At the rear of the bird one piece must close the steering unit, join it to the spine and carry the tail. Origin on the steering pivot, z = 0 on the shoulders of two posts below, x forward.

- Posts: 1 mm studs at x = -1.91, y = ±2.69.
- Pivot pin: 1 mm, plain end, up to z = 1.95; a hand can load it with 5 N sideways.
- Steering lever's hub: 2.6 mm, round the pivot pin, top at z = -0.075; it must turn freely and stay down.
- Gear hub at x = 9.57, top at z = -1.28; it must not lift off its pin.
- Spine: 2 mm square carbon tube, axis at z = 0.45, coming from ahead and ending at x = 2.2.
- Tail: 1.2 mm axle at x = 7.3, z = 4.15, with cheeks 3.4 mm apart. Two sprung points face each other 4.3 mm behind the axle, and two toes reach 3 mm below it.

The tail needs five settings, 9° apart, from 2° to 38° up, with firm ends. The owner fits and removes it by hand. 30,000 a year.

The tail must come off by hand, so its axle snaps into two jaws open at the top. Their throat is 0.9 mm for a 1.2 mm axle, and a slit between them lets them spring. That asks for unfilled nylon, which also grips the pivot pin's plain end in a 0.96 mm bore.

Behind the jaws rises an arc 1.2 mm thick and 5 mm in radius. Five V notches, 0.25 mm deep in both faces, take the sprung points. Lugs under the axle meet the toes at the first and last setting, so the notches are not the end stops.

The body is a box 3.3 mm square round a 2.12 mm socket. The spine enters it by 8.8 mm, with 0.12 mm for glue. The box's underside lies just over the gear hub and keeps it on. Ears 0.8 mm thick drop over the studs for staking.

The mould opens sideways, which forms jaws, arc and notches directly. Slides make the socket and the bores from below.

The model, in CadQuery:

```python
"""Tail bracket. Caps the steering unit on the base's two posts, takes the spine, and carries the tail's bearing and notched arc. Origin on the steering pivot; z = 0 lies 1.05 mm above the posts' shoulders."""

import math
import cadquery as cq

PLAIN_GRIP = 0.04
RUN_MOULDED = 0.1
SNUG = 0.03  # a seat that locates without play: the tail's axle
BOND = 0.12  # room for glue, on the diameter
LEAD = 0.15  # lead-in of bores and pegs
WALL = 0.8  # ears and lugs
PIN_D = 1
PIVOT_PIN_L = 8
PIN_FLOOR, PIN_ROOM = 0.6, 0.2  # under a blind bore; beyond a pin's end that must not bottom
BOSS_D = 2.6
SPINE = 2
SPINE_Z = -0.6
PIVOT_X = -70.6
STEER = 20
GEAR_T, BRACKET_W, SOCKET_X = 0.9, 3.3, (2.2, 11)
BRACKET_Z = SPINE_Z - BRACKET_W / 2  # each Z is the underside of that piece
WHEEL_Z = BRACKET_Z - 0.25 - GEAR_T
LEVER_Z = WHEEL_Z - 0.2 - GEAR_T
DECK_Z, STEER_BASE_H = LEVER_Z - 0.2, 3
STEER_BASE_Z = DECK_Z - STEER_BASE_H
CAP_Z, STEP_X = BRACKET_Z + 1.2, BOSS_D / 2 + 0.2  # the bracket steps up over the lever's long hub
STEER_PIN_Z = STEER_BASE_Z + PIN_FLOOR  # both pins stand on their knurls in the base
ARM_W = 2.05
STOP_R = 3.3
STOP_D = 1.7
STUD_D = 1
EAR_D = 2.4
STOP_ANGLE = STEER + math.degrees(math.asin((ARM_W + STOP_D) / 2 / STOP_R))
TAIL_X, AXLE_D, TAIL_UP, NOTCHES, NOTCH_STEP = -63.3, 1.2, 20, 5, 9
TAIL_Z = 3.1  # in the lowest notch the tail clears the steering beneath it by 0.9 mm
TAIL_RANGE = NOTCH_STEP * (NOTCHES - 1) / 2
ARC_R, ARC_INNER, ARC_TOP, ARC_T, ARC_EDGE, NOTCH_R, NOTCH_DEPTH = 5, 3, 49, 1.2, 0.25, 3.7, 0.25
JAW_T, JAW_SLIT, JAW_THROAT, JAW_LIP = 0.8, 0.6, 0.9, 1.1  # the axle snaps in and out with about 5 N; the tail's sprung points lift it with 1.8
CHEEK_T = 0.8
LEAF_T = 0.8
LEAF_GAP = 0.6
CHEEK_PLAY = 0.05
TOE_L, LUG_R = 3, 2.2
YOKE_W = ARC_T + 2 * (CHEEK_PLAY + LEAF_T + LEAF_GAP + CHEEK_T)
SIDES = (1, -1)


def polar(radius, angle):
    return radius * math.cos(math.radians(angle)), radius * math.sin(math.radians(angle))


def block(x, y, z):
    """A box between two values of each axis."""
    return (
        cq.Workplane("XY")
        .box(abs(x[1] - x[0]), abs(y[1] - y[0]), abs(z[1] - z[0]))
        .translate((sum(x) / 2, sum(y) / 2, sum(z) / 2))
    )


STOPS = [polar(STOP_R, 180 + side * STOP_ANGLE) for side in SIDES]

top, axle, seat = BRACKET_Z + BRACKET_W, TAIL_X - PIVOT_X, (AXLE_D + SNUG) / 2
bore = STEER_PIN_Z + PIVOT_PIN_L + PIN_ROOM
foot, throat, floor = top - TAIL_Z, math.sqrt(seat**2 - JAW_THROAT**2 / 4), ARC_T / 2 - NOTCH_DEPTH
on_axle = cq.Plane.named("XZ", (axle, 0, TAIL_Z))

sector = (
    cq.Workplane(on_axle)
    .polyline([(0, foot - 0.1), (0, 0), polar(2 * ARC_R, 180 - ARC_TOP), (-2 * ARC_R, foot - 0.1)])
    .close()
    .extrude(ARC_T, both=True)
)
arc = (
    cq.Workplane(on_axle)
    .circle(ARC_R)
    .extrude(ARC_T / 2, both=True)
    .edges("%CIRCLE")
    .chamfer(ARC_EDGE)
    .cut(cq.Workplane(on_axle).circle(ARC_INNER).extrude(ARC_T, both=True))
    .intersect(sector)
)
for k in range(NOTCHES):
    along, up = polar(1, 180 - (TAIL_UP - TAIL_RANGE + k * NOTCH_STEP))
    radial = cq.Plane(origin=(axle, 0, TAIL_Z), xDir=(0, 1, 0), normal=(along, 0, up))
    for way in (-1, 1):
        notch = (
            cq.Workplane(radial)
            .workplane(offset=NOTCH_R)
            .polyline([(way * floor, 0), (way * ARC_T / 2, -NOTCH_DEPTH), (way * ARC_T / 2, NOTCH_DEPTH)])
            .close()
            .extrude(ARC_R + 0.1 - NOTCH_R)
        )
        arc = arc.cut(notch)

part = (
    block((1, SOCKET_X[1]), (-BRACKET_W / 2, BRACKET_W / 2), (BRACKET_Z, top))
    .edges("|X")
    .fillet(0.4)
    .cut(block((0, STEP_X), (-BRACKET_W, BRACKET_W), (BRACKET_Z - 1, CAP_Z)))
)
boss = cq.Workplane("XY", origin=(0, 0, CAP_Z)).circle(BOSS_D / 2).extrude(bore + PIN_FLOOR - CAP_Z)
# the ears that lie on the posts
ears = (
    cq.Workplane("XY", origin=(0, 0, CAP_Z))
    .polyline([STOPS[0], (SOCKET_X[0] - EAR_D, 0), STOPS[1]])
    .close()
    .offset2D(EAR_D / 2)
    .extrude(WALL)
)
holes = (
    cq.Workplane("XY", origin=(0, 0, CAP_Z - 1))
    .pushPoints(STOPS)
    .circle((STUD_D + RUN_MOULDED) / 2)
    .extrude(WALL + 2)
)
part = part.union(boss).union(ears.cut(holes)).union(arc)

# The axle's bearing: two sprung jaws as wide as the bracket, open upward
jaw = [(JAW_SLIT / 2, foot - 0.4), (JAW_SLIT / 2 + JAW_T, foot - 0.4), (JAW_SLIT / 2 + JAW_T, foot), (seat + JAW_T - 0.1, 0), (seat + JAW_T - 0.1, JAW_LIP),
       (seat + 0.3, JAW_LIP), (JAW_THROAT / 2, throat), (JAW_SLIT / 2, 0)]
axle_seat = cq.Workplane(on_axle).circle(seat).extrude(BRACKET_W, both=True)
for way in (-1, 1):
    part = part.union(
        cq.Workplane(on_axle)
        .polyline([(way * x, z) for x, z in jaw])
        .close()
        .extrude(BRACKET_W / 2, both=True)
        .cut(axle_seat)
    )

# Lugs that stop the tail's toes at the first and the last notch
for way in (-1, 1):
    part = part.union(
        block((way * (AXLE_D / 2 + 0.01), way * (AXLE_D / 2 + WALL)), (-YOKE_W / 2, YOKE_W / 2), (-TOE_L - 0.7, -LUG_R))
        .rotate((0, 0, 0), (0, 1, 0), TAIL_UP - way * TAIL_RANGE)
        .translate((axle, 0, TAIL_Z))
    )

socket = block(SOCKET_X, (-(SPINE + BOND) / 2, (SPINE + BOND) / 2), (SPINE_Z - (SPINE + BOND) / 2, SPINE_Z + (SPINE + BOND) / 2))
pin_r = (PIN_D - PLAIN_GRIP) / 2
pin_bore = (
    cq.Workplane("XZ")
    .polyline([(0, CAP_Z), (pin_r + LEAD, CAP_Z), (pin_r, CAP_Z + LEAD), (pin_r, bore), (0, bore)])
    .close()
    .revolve(360, (0, 0, 0), (0, 1, 0))
)
result = part.cut(socket).cut(pin_bore)
```
